A toy dog rolls over by turning its curled tail about a lengthwise axis 44 mm above the floor, until the tip pushes the body up; this is the right half of that tail, and it meets the left one on the tail's middle plane. Measured from the flat root, the drive shaft's 6 mm square reaches 12.5 mm back, with a cross hole for a 2.3 mm screw at 7.5 mm, and two more screws join the halves, 28.5 mm back and 38 mm up from the axis, and 26.5 mm forward and 81 mm up; all three are driven from the right into the left half. Ahead of the root the body fills everything within 62 mm of the axis, and a flat pad on it, 20 mm across, lies 0.3 mm from the root; the drive gives up to 0.38 N m, a child may pull with 90 N at the lower of those two screws, and 100,000 are made a year.

To lift the body, the tip must reach well below a floor 44 mm away, and to turn at all it must clear 62 mm ahead of the root. The tail rises behind the body and hooks forward over it, with its tip about 87 mm from the axis. There, 0.38 N m becomes 4.4 N on the floor.

I mould it in ABS as a 1.8 mm shell that opens toward the middle plane. At the root, a socket takes half of the square, with 0.04 to 0.07 mm of play above and below, as its sides are drafted, but none sideways, so the cross screw clamps the halves on the flats. Two ribs back up the socket.

A pull of 90 N at 38 mm bends the root with 3.4 N m. The root is therefore flat and broad, to bear on the body ahead of it, and the cross screw's head sits on a 4 mm floor. The two other screws only hold the halves together and have 1.5 mm. A rebate along the edge takes the left half's lip.

The part in CadQuery (millimetres):

```python
"""Right tail. The dog faces -x, and its right side is +y. The origin lies on the floor in the middle plane,
44.5 ahead of the tail's flat root and 44 below its axis."""

import math
import cadquery as cq

TAIL = ((28, 55, 28, 33, 11), (47, 56, 54, 32, 11), (64, 63, 80, 46, 10), (68, 84, 86, 85, 9), (48, 110, 58, 121, 8), (15, 120, 15, 135, 7.5),
        (-16, 116, -20, 127, 5.5))
WALL, THIN, DRAFT = 1.8, 1.5, 0.6  # outer shells, inner mouldings
LIP, REBATE_IN = 1.3, 0.87  # the step that locates two halves: height, and depth under the skin
CLEAR, WELL, TUBE = 2.5, 4.8, 7.0  # bosses for 2.3 mm tapping screws
TAIL_Z, TAIL_ROOT = 44, 44.5
TAIL_PIN_X, TAIL_FLOOR, TAIL_SCREWS = 52, 4, [(73, 82), (18, 125)]  # on the right side
SQUARE = 6
SHAFT_END = 57
LEAN = math.tan(math.radians(DRAFT))


def row_at(t):
    """The section at t (0 to 1) along the skin: middle x and z, half outline in x and z, half width."""
    rows = [((xa + xb) / 2, (za + zb) / 2, (xa - xb) / 2, (za - zb) / 2, half) for xa, za, xb, zb, half in TAIL]
    before = tuple(2 * a - b for a, b in zip(rows[0], rows[1]))
    x, z, *size = rows[-1]
    rows = [before, *rows, (x, z, 0, 0, 0), (x, z, *(-v for v in size))]
    k = min(max(int(t * (len(rows) - 3)), 0), len(rows) - 4)
    f = t * (len(rows) - 3) - k
    pulls = ((1 - f) ** 3, 3 * f**3 - 6 * f**2 + 4, -3 * f**3 + 3 * f**2 + 3 * f + 1, f**3)
    return [sum(p * v for p, v in zip(pulls, column)) / 6 for column in zip(*rows[k:k + 4])]


def skin_point(t, turn):
    x, z, hx, hz, half = row_at(t)
    c, s = math.cos(math.radians(turn)), math.sin(math.radians(turn))
    return cq.Vector(x + hx * c, half * s, z + hz * c)


def skin_ring(t, count=28, step=0.002):
    """Points round the section at t, each with its outward normal."""
    turns = [90 + 360 * k / count for k in range(count)]
    points = [skin_point(t, a) for a in turns]
    normals = [(skin_point(t + step, a) - skin_point(t - step, a)).cross(skin_point(t, a + 1) - skin_point(t, a - 1)).normalized() for a in turns]
    way = math.copysign(1, sum(n.dot(p - points[k - count // 2]) for k, (p, n) in enumerate(zip(points, normals))))
    return [(p, n * way) for p, n in zip(points, normals)]


def stations():
    spans = len(TAIL)
    last = 0.1 / spans
    return [(1 - last) * k / (4 * spans) for k in range(4 * spans + 1)]


def closed_spline(points, seam=3):
    """A smooth ring through the points, in two unequal edges so that a loft can't twist."""
    count = len(points)

    def way(k):
        return (points[(k + 1) % count] - points[k - 1]) * (2 / 3) - (points[(k + 2) % count] - points[k - 2]) * (1 / 12)

    return cq.Wire.assembleEdges([
        cq.Edge.makeSpline([points[k % count] for k in range(a, b + 1)], tangents=[way(a) * (1 / step), way(b % count) * (1 / step)],
                           parameters=[float(step * k) for k in range(b - a + 1)], scale=False)
        for a, b, step in ((0, seam, 1), (seam, count, 2))])


def body(wall=0.0):
    """The solid inside the skin, or inside a wall of that thickness under it."""
    rings = [[p - n * wall for p, n in skin_ring(t)] for t in stations()]
    for ring in (rings[0], rings[-1]):
        quarter, middle = len(ring) // 4, sum(ring, cq.Vector()) * (1 / len(ring))
        normal = (ring[0] - ring[2 * quarter]).cross(ring[quarter] - ring[3 * quarter]).normalized()
        ring[:] = [p - normal * (p - middle).dot(normal) for p in ring]
    return cq.Workplane(obj=cq.Solid.makeLoft([closed_spline(ring) for ring in rings]))


def tail(wall, root):
    """The body without the stub that the skin has ahead of the tail's flat root, which leans by the draft."""
    x = TAIL_ROOT + wall
    stub = (
        cq.Workplane("XY", origin=(0, 0, 20))
        .polyline([(0, 20), (0, -20), (x + (20 - root) * LEAN, -20), (x + (-20 - root) * LEAN, 20)])
        .close()
        .extrude(70)
    )
    return body(wall).cut(stub)


def post(at, d, root, tip):
    """A round boss, or the steel of a round well: d across at its tip, and wider toward its root by the draft."""
    x, z = at
    return cq.Solid.makeCone(d / 2, d / 2 + (root - tip) * LEAN, root - tip, cq.Vector(x, -tip, z), cq.Vector(0, -1, 0))


def between(start, end):
    """All that lies between two heights."""
    return cq.Workplane("XZ", origin=(0, -start, 0)).rect(400, 400).extrude(end - start)


def screw_well(at, joint, outside, floor):
    """The well and clearance hole of a screw that bears on a floor above the joint."""
    x, z = at
    clearance = cq.Workplane("XZ", origin=(x, 1 - joint, z)).circle(CLEAR / 2).extrude(floor + 2)
    return clearance.union(cq.Workplane(obj=post(at, WELL, outside, joint + floor)))


def tail_socket():
    """The room of the tail shaft's square."""
    x0, x1 = TAIL_ROOT - 2, SHAFT_END + 0.5
    return (
        cq.Workplane("XZ", origin=((x0 + x1) / 2, 3, TAIL_Z))
        .rect(x1 - x0, SQUARE + 0.2)
        .extrude(SQUARE / 2 + 3, taper=DRAFT)
    )


pin = (TAIL_PIN_X, TAIL_Z)

room = tail(WALL, -3)
for z in (-3.6, 3.6):
    rib = (
        cq.Workplane("ZX", origin=((TAIL_ROOT + SHAFT_END) / 2, -12, TAIL_Z + z))
        .rect(1.6, SHAFT_END - TAIL_ROOT)
        .extrude(15, taper=DRAFT)
    )
    room = room.cut(rib)
for at in (*TAIL_SCREWS, pin):
    room = room.cut(cq.Workplane(obj=post(at, TUBE, 12, -3)))

half = (
    tail(0, 0)
    .intersect(between(0, 20))
    .cut(tail(REBATE_IN, -3).intersect(between(-1, LIP)))
    .cut(room)
    .cut(tail_socket())
    .cut(screw_well(pin, SQUARE / 2, 15, TAIL_FLOOR))
)
for at in TAIL_SCREWS:
    half = half.cut(screw_well(at, LIP, 15, THIN))

result = half.mirror("XZ")
```
